One side of a robot's tilting wrist hangs on this part, and the shaft that drives the tool runs through it. Measure along the tilt axis from the wrist centre. The wrist body ends at 50 mm with a 68 mm bore and six M4 threads on an 80 mm circle. A 40 × 52 × 7 mm bearing in the forearm starts at 64 mm. The drive shaft runs in two 15 × 28 × 7 mm bearings, at 37 and 65 mm, and needs a 14 × 28 × 7 mm grease seal outside them. A gear ends at 32 mm and a pulley starts at 84.5. Between 52 and 61 mm the forearm leaves a 90 mm bore. The radial load is up to 500 N; 300 a year.

The outer journal and the two inner bearings must share one axis, so they belong in one turned piece. I use C45. Both 28 mm seats are bored in one chucking and the 40.01 mm journal is ground.

A 67.97 mm pilot enters the wrist. The 88 mm flange turns freely in the forearm's bore and is 6 mm thick, so it ends at 56 mm and leaves 5 mm for screw heads 4 mm high. A 43 mm shoulder locates the outer bearing at 64 mm.

Inside, a 24 mm lip stops the first shaft bearing, and a circlip groove at 72 mm holds the second. The bore runs on to 83 mm to take the seal. The bearings set the sizes: 500 N acting 17.5 mm from the wrist's face puts only about 2 MPa into the 40 × 28 mm section.

CAD program (build123d, mm):

```python
"""Trunnion."""

import math
from typing import NamedTuple
from build123d import *

class Holes(NamedTuple):
    """A pattern that goes in against the normal of its face. kind: drill, ream or tap (both blind), ream through or tap through."""
    face: Plane
    spots: list
    d: float
    depth: float
    kind: str = "drill"
    sink: tuple = ()  # counterbore: diameter, depth
    pitch: float = 0  # if not coarse


class Seat(NamedTuple):
    """A stepped bore: (diameter, depth) from the mouth inward. The steps listed in fits are H7 and have a lead-in."""
    face: Plane
    steps: list
    fits: tuple = ()
    lead: float = 0.8


class Flat(NamedTuple):
    """A machined face under so much stock: round (diameter), bounded (width, height, corner radius) or open (width, height)."""
    face: Plane
    size: tuple
    stock: float


class Track(NamedTuple):
    """A slot with round ends along a circle, which runs so many degrees each way from its middle."""
    face: Plane
    r: float
    middle: float
    half: float
    width: float
    depth: float


class Round(NamedTuple):
    """A turned piece along z: (diameter, from, to) outside and inside, with chamfered edges and blended shoulders."""
    outside: list
    inside: list = []
    edge: float = 0.5
    blend: float = 0


def up(z, x=0, y=0):
    return Plane((x, y, z), (1, 0, 0), (0, 0, 1))


def far(y, x=0, z=0):
    return Plane((x, y, z), (1, 0, 0), (0, 1, 0))


def near(y, x=0, z=0):
    return Plane((x, y, z), (1, 0, 0), (0, -1, 0))


def polar(r, angle):
    return r * math.cos(math.radians(angle)), r * math.sin(math.radians(angle))


def ring(circle, count, *_):
    """Evenly spaced spots that straddle the face's x axis."""
    return [polar(circle / 2, (k + 0.5) * 360 / count) for k in range(count)]


PITCH = {3: 0.5, 4: 0.7, 5: 0.8, 6: 1, 8: 1.25, 10: 1.5, 12: 1.75}  # ISO 261 coarse
CLEAR = {3: 3.4, 4: 4.5, 5: 5.5, 6: 6.6, 8: 9, 10: 11, 12: 13.5}  # ISO 273 medium
PLAY = 0.03
REAM_ROOM = 1  # drilled depth under a blind reamed hole
K6 = 0.01
FORK_R = 72
CHEEK_SEAT = 64
CHEEKS = {side: (far(CHEEK_SEAT) if side > 0 else near(-CHEEK_SEAT)) for side in (1, -1)}  # the forearm's two sides; -1 is this part's
WRIST_R = 62
WRIST_SIDE = 50
WRIST_MOUTH = 68
SHAFT_BEARING, SUPPORT_BEARING = (15, 28, 7), (40, 52, 7)  # 6902 and 6808
BEARING_AT = (37, 65)
LIP = 34.5
CLIP = (29.4, 1.3, 1.2)
CLIP_AT = BEARING_AT[1] + SHAFT_BEARING[2]
TRUNNION_END = 83
WRIST_SIDES = {side: Flat(far(WRIST_SIDE) if side > 0 else near(-WRIST_SIDE), (2 * FORK_R + 4, 2 * WRIST_R + 4), 5) for side in CHEEKS}
TRUNNION_TAPS = Holes(WRIST_SIDES[-1].face, ring(80, 6), 4, 8, "tap")
TRUNNION = Round([(38, LIP, 45), (WRIST_MOUTH - PLAY, 45, WRIST_SIDE), (88, WRIST_SIDE, 56), (43, 56, CHEEK_SEAT), (SUPPORT_BEARING[0] + K6, CHEEK_SEAT, TRUNNION_END)],
                 [(24, LIP, BEARING_AT[0]), (SHAFT_BEARING[1], BEARING_AT[0], TRUNNION_END)])
TRUNNION_HOLES = Holes(up(56), TRUNNION_TAPS.spots, CLEAR[4], 6)


def outline(points):
    """A sketch through (x, y) or (x, y, corner radius)."""
    clockwise = sum((b[0] - a[0]) * (b[1] + a[1]) for a, b in zip(points, [*points[1:], points[0]])) > 0
    with BuildSketch() as sketch:
        Polygon(*[p[:2] for p in (points[::-1] if clockwise else points)], align=None)
        for x, y, radius in [p for p in points if len(p) > 2]:
            fillet(sketch.vertices().sort_by_distance((x, y, 0))[0], radius)
    return sketch.sketch


def oblong(x0, x1, y0, y1, radius=0):
    return outline([(x, y, radius) if radius else (x, y) for x, y in ((x0, y0), (x1, y0), (x1, y1), (x0, y1))])


def panel(width, height, radius=0):
    return oblong(-width / 2, width / 2, -height / 2, height / 2, radius)


def disc(d, x=0, y=0):
    with BuildSketch() as sketch:
        with Locations((x, y)):
            Circle(d / 2)
    return sketch.sketch


def revolved(points, plane=Plane.XY):
    """The (radius, height) outline turned about the plane's normal."""
    with BuildPart() as body:
        revolve(Plane.XZ * outline(points), Axis.Z)
    return plane * body.part


def prism(plane, sketch, low, high, edge=0):
    with BuildPart() as body:
        extrude(Plane.XY.offset(low) * sketch, high - low)
        if edge:
            fillet(body.edges().group_by(Axis.Z)[0] + body.edges().group_by(Axis.Z)[-1], edge)
    return plane * body.part


def contour(steps, edge, blend=0, inside=False):
    """(radius, z) or (radius, z, blend) along one side of a turned piece, rising in z, with its chamfers."""
    out, way = [], -1 if inside else 1
    for k, (d, low, high) in enumerate(steps):
        ends = []
        for z, inward, other in ((low, 1, k - 1), (high, -1, k + 1)):
            drop = way * (d - steps[other][0]) / 2 if 0 <= other < len(steps) else 3 * edge
            size = min(edge, drop / 2)
            if drop > 0:
                ends.append([(d / 2 - way * size, z), (d / 2, z + inward * size)][::inward])
            else:
                ends.append([(d / 2, z, blend) if blend and -drop > 3 * blend and high - low > 3 * blend else (d / 2, z)])
        out += ends[0] + ends[1]
    return out


def turned(piece, plane=Plane.XY):
    outside = contour(piece.outside, piece.edge, piece.blend)
    inside = contour(piece.inside, piece.edge, inside=True)
    low, high = outside[0][1], outside[-1][1]
    if not inside:
        inside = [(0, low), (0, high)]
    elif inside[0][1] > low:
        inside = [(0, low), (0, inside[0][1]), (inside[1][0], inside[0][1]), *inside[2:]]
    return revolved(outside + inside[::-1], plane)


def pitch_of(holes):
    return holes.pitch or PITCH[holes.d]


def hole_steps(holes):
    """(diameter, depth) of each hole; a blind thread is drilled three pitches deeper."""
    steps = [holes.sink] if holes.sink else []
    steps.append((holes.d, holes.depth))
    if holes.kind == "tap":
        steps.append((round(holes.d - pitch_of(holes), 1), holes.depth + 3 * pitch_of(holes)))
    if holes.kind == "ream":
        steps.append((round(holes.d - 0.2, 1), holes.depth + REAM_ROOM))
    return steps


def bore_outline(steps, fits=(), lead=0, above=0):
    points, top = [(0, above)], above
    for k, (d, depth) in enumerate(steps):
        mouth = min(top, 0)
        if k in fits:
            points += [(d / 2 + lead, top)] * (top > mouth) + [(d / 2 + lead, mouth), (d / 2, mouth - lead)]
        else:
            points.append((d / 2, top))
        points.append((d / 2, top := -depth))
    return points + [(0, top)]


def arc_slot(track):
    with BuildSketch() as slot:
        with BuildLine(mode=Mode.PRIVATE) as middle:
            CenterArc((0, 0), track.r, track.middle - track.half, 2 * track.half)
        SlotArc(middle.edge(), track.width)
    return slot.sketch


def machine(*features):
    """Cuts flats, seats, tracks and holes from the part that is being built."""
    for feature in features:
        if isinstance(feature, Flat):
            sketch = disc(*feature.size) if len(feature.size) == 1 else panel(*feature.size)
            add(prism(feature.face, sketch, 0, feature.stock + 0.5), mode=Mode.SUBTRACT)
        elif isinstance(feature, Seat):
            add(revolved(bore_outline(feature.steps, feature.fits, feature.lead), feature.face), mode=Mode.SUBTRACT)
        elif isinstance(feature, Track):
            add(prism(feature.face, arc_slot(feature), -feature.depth, 0), mode=Mode.SUBTRACT)
        else:
            hole = revolved(bore_outline(hole_steps(feature), above=0.2))
            add([feature.face * Pos(*spot) * hole for spot in feature.spots], mode=Mode.SUBTRACT)


def clip_groove(plane):
    return prism(plane, disc(CLIP[0]), CLIP_AT, CLIP_AT + CLIP[1])


with BuildPart() as trunnion:
    add(turned(TRUNNION))
    add(clip_groove(Plane.XY), mode=Mode.SUBTRACT)
    machine(TRUNNION_HOLES)

result = trunnion.part
```
